We need the piece that holds a servo motor, shaft down, over a greased reducer in a robot's elbow. The motor must lift out with it while the reducer stays bolted in.

Heights are from the arm's seat, radii from the elbow axis. The seat lies in a 68 mm pocket and has a 45 mm bore with a step for an O-ring at its mouth. It has four M3 threads on 29.5 radius, the first at 22.5°. Eight M3 cap heads, 5.5 across and 3 high, stand on the seat on 30.5 radius, every 45° from 0°.

The motor's face belongs at 12, so that its shaft reaches the reducer. It has a 30 mm pilot 2.5 long and four M4 screws on 23 radius at 45°, reaching 6 mm past its face. A 14 mm hub turns on the shaft. Peak motor torque is 1 N m. Grease must not get out past the motor joint. 1,200 a year.

The motor has to be centred on the reducer, so both registers are turned on one axis: a 45 mm spigot, 3.5 long, for the arm and a 30 mm bore for the motor's pilot. 6061 bar is strong enough, since 1 N m on four M3 at 29.5 mm is only 8.5 N a screw.

The disc is 67 across, which leaves 0.5 mm a side in the pocket, and 12 thick to set the motor's height. Eight notches, 8 wide and 3.5 high, open at the rim and clear the reducer's screw heads. That is what lets the flange come off with those screws still tight.

A step 1.15 deep round the pilot bore squeezes a 1.5 mm O-ring by 23 % against the motor. The M4 holes are blind, so grease finds no way up their threads. The middle is bored 17, which gives the turning hub 1.5 mm all round.

The part in FreeCAD (millimetres):

```python
"""J2 motor flange. Four screws free it: the motor lifts out on it with the wave generator, and the reducer stays bolted to both arms.
Heights here count from the robot's table: the arm's seat is at z = 230, and the motor's face at 242."""

import math
import FreeCAD as App
import Part
from FreeCAD import Vector


def circle(radius, count, start=0.0, at=(0, 0)):
    """Evenly spaced points on a bolt circle."""
    turns = [math.radians(start + 360 * k / count) for k in range(count)]
    return [(at[0] + radius * math.cos(a), at[1] + radius * math.sin(a)) for a in turns]


def slope(degrees):
    return math.tan(math.radians(degrees))


PITCH = {3: 0.5, 4: 0.7, 5: 0.8, 6: 1.0, 8: 1.25, 10: 1.5}
CLEAR = {3: 3.4, 4: 4.5, 5: 5.5, 6: 6.6, 8: 9}
DRILL_POINT = 140
LEAD_IN = 0.5
MOTOR_100 = dict(pilot=30, pilot_h=2.5, bolts=circle(23, 4, 45), screw=4)
GEAR_17 = dict(hub=14, bolts=circle(30.5, 8))
SEAL_DEPTH = 1.15
SEAL_WIDTH = 2
J2_SEAT_Z = 230
J2_MOTOR_Z = 242
J2_FLANGE = dict(d=67, pilot=45, pilot_h=3.5, screws=circle(29.5, 4, 22.5), notch=8, notch_h=3.5)  # its bore in the arm passes the wave generator
ORIGIN = [(0, 0)]


def holes(points, d, z0, z1):
    return [Part.makeCylinder(d / 2, z1 - z0, Vector(x, y, z0)) for x, y in points]


def seat(point, d, mouth, floor, lead=LEAD_IN):
    """A bore with a lead-in chamfer at its mouth."""
    x, y = point
    chamfer = Part.makeCone(d / 2, d / 2 + lead, lead, Vector(x, y, mouth - lead))
    return holes([point], d, floor, mouth - lead)[0].fuse(chamfer)


def motor_seat(motor, mouth, floor):
    """The bore for the pilot of a motor or its flange, with a step at its mouth for the O-ring."""
    step = mouth - SEAL_DEPTH
    groove = holes(ORIGIN, motor["pilot"] + 2 * SEAL_WIDTH, step, mouth)[0]
    return groove.fuse(seat((0, 0), motor["pilot"], step, floor, 0.3))


def blind(points, d, core, mouth, end, extra):
    """A hole of d from mouth to end; the drill goes further by extra and leaves its point."""
    floor = end - extra
    point_h = core / 2 / slope(DRILL_POINT / 2)
    tools = []
    for x, y in points:
        wide = Part.makeCylinder(d / 2, mouth - end, Vector(x, y, end))
        drill = Part.makeCylinder(core / 2, extra, Vector(x, y, floor))
        tip = Part.makeCone(0, core / 2, point_h, Vector(x, y, floor - point_h))
        tools.append(wide.fuse(drill).fuse(tip))
    return tools


def tapped(points, size, mouth, end):
    return blind(points, size, size - PITCH[size], mouth, end, 3 * PITCH[size])


def slot(point, travel, width, z0, z1, turn=0):
    a, r = travel / 2, width / 2
    outline = Part.Wire([
        Part.LineSegment(Vector(-a, -r, 0), Vector(a, -r, 0)).toShape(),
        Part.Arc(Vector(a, -r, 0), Vector(a + r, 0, 0), Vector(a, r, 0)).toShape(),
        Part.LineSegment(Vector(a, r, 0), Vector(-a, r, 0)).toShape(),
        Part.Arc(Vector(-a, r, 0), Vector(-a - r, 0, 0), Vector(-a, -r, 0)).toShape(),
    ])
    solid = Part.Face(outline).extrude(Vector(0, 0, z1 - z0))
    solid.Placement = App.Placement(Vector(point[0], point[1], z0), App.Rotation(Vector(0, 0, 1), turn))
    return solid


def j2_flange_body():
    rim, spigot, low = J2_FLANGE["d"] / 2, J2_FLANGE["pilot"] / 2 - 0.015, J2_SEAT_Z - J2_FLANGE["pilot_h"]
    return Part.makeCone(spigot - LEAD_IN, spigot, LEAD_IN, Vector(0, 0, low)).multiFuse([
        Part.makeCylinder(spigot, J2_SEAT_Z - low - LEAD_IN, Vector(0, 0, low + LEAD_IN)),
        Part.makeCylinder(rim, J2_MOTOR_Z - LEAD_IN - J2_SEAT_Z, Vector(0, 0, J2_SEAT_Z)),
        Part.makeCone(rim, rim - LEAD_IN, LEAD_IN, Vector(0, 0, J2_MOTOR_Z - LEAD_IN)),
    ]).removeSplitter()


motor = MOTOR_100
flange = j2_flange_body()
flange = flange.cut(motor_seat(motor, J2_MOTOR_Z, J2_MOTOR_Z - motor["pilot_h"] - 0.5))
flange = flange.cut(holes(ORIGIN, GEAR_17["hub"] + 3, J2_SEAT_Z - J2_FLANGE["pilot_h"], J2_MOTOR_Z)[0])
for tool in tapped(motor["bolts"], motor["screw"], J2_MOTOR_Z, J2_MOTOR_Z - 7.5):
    flange = flange.cut(tool)
for tool in holes(J2_FLANGE["screws"], CLEAR[3], J2_SEAT_Z, J2_MOTOR_Z):
    flange = flange.cut(tool)
for x, y in GEAR_17["bolts"]:  # notches over the heads of the reducer's screws
    flange = flange.cut(slot((1.1 * x, 1.1 * y), 0.2 * math.hypot(x, y), J2_FLANGE["notch"],
                             J2_SEAT_Z, J2_SEAT_Z + J2_FLANGE["notch_h"], math.degrees(math.atan2(y, x))))

result = flange.removeSplitter()
Part.show(result)
```
